- One of a pair of weights in the urethane foot of a robot's tail. They hold the tail down when the robot brakes. This one should weigh at least 40 g.
- Datum: the middle of the foot's web, which is 5.0 mm thick with a 9.2 mm hole.
- On either side the web has a round pocket, 24 mm across at its floor and slightly wider at its mouth, reaching 17 mm from the datum. Nothing may stand out of it.
- The other weight has a flat inner face and a 5.5 mm through hole. An M5 × 20 screw comes through it, with its head seated 8.1 mm from that face.
- Urethane creeps. The screw must stay tight all the same, with the web held firmly.
- Drags through water and grit. 200 a year.

A screw that squeezes only urethane works loose as the urethane creeps. So this weight has a 9 mm spigot that passes through the web and seats on the other weight, steel on steel. It is 4.85 mm long against a 5.0 mm web: the screw tightens fully, and the web is nipped by 0.15 mm. A nip of 0.05 mm would be too little to hold every web firmly: moulded urethane can come out 0.1 mm thin, and such a web would sit 0.05 mm loose. The 4.85 mm spigot still nips a 4.9 mm web by 0.05 mm, so its length is held to ±0.02 mm. A 5.1 mm web is squeezed by 0.25 mm: tighten the screw again after five minutes, when the urethane has given a little, so that steel meets steel there too.

The body fills its pocket: 24 mm across and 13.5 mm long, ending 1.1 mm below the foot's side. That makes about 6,050 mm³, or 48 g.

The M5 thread runs right through, so no water is shut in behind the screw, and it is tapped from one side. The screw reaches 20 - 8.1 = 11.9 mm into it, more than twice its diameter. It ends about 6.5 mm short of the outer face, and the open hole left there holds some water and grit: rinse it out after use.

Stainless 303 cuts freely and needs no coating, though salt water can pit it. Everything is turned on one axis, with 0.4 mm chamfers to start the weight into the urethane.

The part in CadQuery (millimetres):

```python
"""Tapped tail weight.

z = 0 is the shoulder that bears on the web, half the spigot's length from the web's middle; +Z points out of the pocket.
"""

import cadquery as cq

LEAD_IN = 0.4
TAIL_WEB = 5
NIP = 0.15  # the spigot is this much shorter than the web: it limits how far the screw squeezes the urethane, so the screw stays tight; a web moulded 0.1 thin is still nipped
WEIGHT_D = 24
WEIGHT_L = 13.5
WEIGHT_SCREW = 5
SPIGOT_D, SPIGOT_L = 9, TAIL_WEB - NIP  # length held to +-0.02

WEIGHT_PROFILE = [(WEIGHT_D / 2 - LEAD_IN, 0), (WEIGHT_D / 2, LEAD_IN), (WEIGHT_D / 2, WEIGHT_L - LEAD_IN), (WEIGHT_D / 2 - LEAD_IN, WEIGHT_L)]
SPIGOT_PROFILE = [(SPIGOT_D / 2 - LEAD_IN, -SPIGOT_L), (SPIGOT_D / 2, LEAD_IN - SPIGOT_L), (SPIGOT_D / 2, 0)]
corners = [(WEIGHT_SCREW / 2, -SPIGOT_L), *SPIGOT_PROFILE, *WEIGHT_PROFILE, (WEIGHT_SCREW / 2, WEIGHT_L)]

result = cq.Workplane("XZ").polyline(corners).close().revolve(360, (0, 0, 0), (0, 1, 0))
```
